A servo motor turns a robot on its base, through one spur pair running in grease and a reducer after it. You have the small gear, 300 a year.

Measure from the motor's mounting face along its shaft. The shaft is 35 mm in diameter, with a shoulder at 12 mm and its end at 79 mm. It has a 10 x 8 x 50 mm key and an M8 thread in the end. An end washer with a short spigot will clamp your gear against the shoulder.

The wheel has 118 teeth of module 2, 20° pressure angle, and lies between 51 and 79 mm. Its axis is 150 mm from the shaft. Allow 0.2 mm of play in the pair, because the centre distance may be 0.15 mm off.

Motor and gear go in together through a 108 mm opening. Torque peaks at 45 N m, speed at 3,000 rpm, and the direction reverses all day.

Centres of 150 mm at module 2 need 150 teeth in all, so the pinion has 32. Its pitch diameter is 64 mm and its tips measure 68 mm, which passes the opening easily.

Peak tooth force is 45 N m / 32 mm = 1.4 kN. Wear under constant reversal matters more than bending, so I use 16MnCr5, turned, hobbed and case hardened. The teeth are cut thin by half the 0.2 mm play; the wheel gives the other half.

The toothed part is 32 mm long, 2 mm past the wheel on each side, so small errors in height leave the whole wheel face in mesh. A 50 mm hub fills the distance back to the shoulder.

Overall length is 69 mm against 67 mm of shaft. Those 2 mm let the end washer bear on the gear and not on the shaft, so the screw really clamps it. The keyway runs right through the 35 mm bore and leaves about 8 mm of steel under the tooth roots.

The model, in CadQuery:

```python
"""J1 pinion. z = 0 is its toothed end, under the end washer, 81 mm from the motor's mounting face; z runs back toward the motor."""

import math
import cadquery as cq

LEAD_IN = 1


def polar(radius, angle):
    return radius * math.cos(math.radians(angle)), radius * math.sin(math.radians(angle))


BACKLASH = 0.2  # of a pair: it outlasts 0.15 on the centre distance and the growth in hardening
PINION_OVER = 2  # the pinion is wider than its wheel by this on each side

module, pinion, width, length, hub = 2, 32, 28, 69, 50
shaft, key = 35, 10


def gear(module, teeth):
    """The outline of a 20 degree spur gear with a tooth on +x."""
    pitch = module * teeth / 2
    base, tip, root = pitch * math.cos(math.radians(20)), pitch + module, pitch - 1.25 * module

    def roll(r):
        a = math.acos(min(base / r, 1))
        return math.degrees(math.tan(a) - a)

    def half(r):
        return math.degrees((math.pi * module - BACKLASH) / (4 * pitch)) + roll(pitch) - roll(r)

    def at(r, k, side):
        return polar(r, 360 * k / teeth + side * half(r))

    middle = (base + tip) / 2
    profile = cq.Workplane("XY").moveTo(*at(root, 0, -1))
    for k in range(teeth):
        if k:
            profile = profile.lineTo(*at(root, k, -1))
        profile = (
            profile.lineTo(*at(base, k, -1))
            .threePointArc(at(middle, k, -1), at(tip, k, -1))
            .lineTo(*at(tip, k, 1))
            .threePointArc(at(middle, k, 1), at(base, k, 1))
            .lineTo(*at(root, k, 1))
        )
    return profile.close()


def keyway():
    """The keyway of a hub, on +x."""
    return cq.Workplane("XY").box(keyway_top(), key, length, centered=(False, True, False))


def keyway_top():
    return shaft / 2 + 3.3


teeth = width + 2 * PINION_OVER
result = (
    gear(module, pinion)
    .extrude(teeth)
    .faces(">Z")
    .workplane(origin=(0, 0, teeth))
    .circle(hub / 2)
    .extrude(length - teeth)
    .faces(">Z")
    .workplane(origin=(0, 0, length))
    .hole(shaft)
    .faces(">Z")
    .edges()
    .chamfer(LEAD_IN)
    .cut(keyway())
)
```
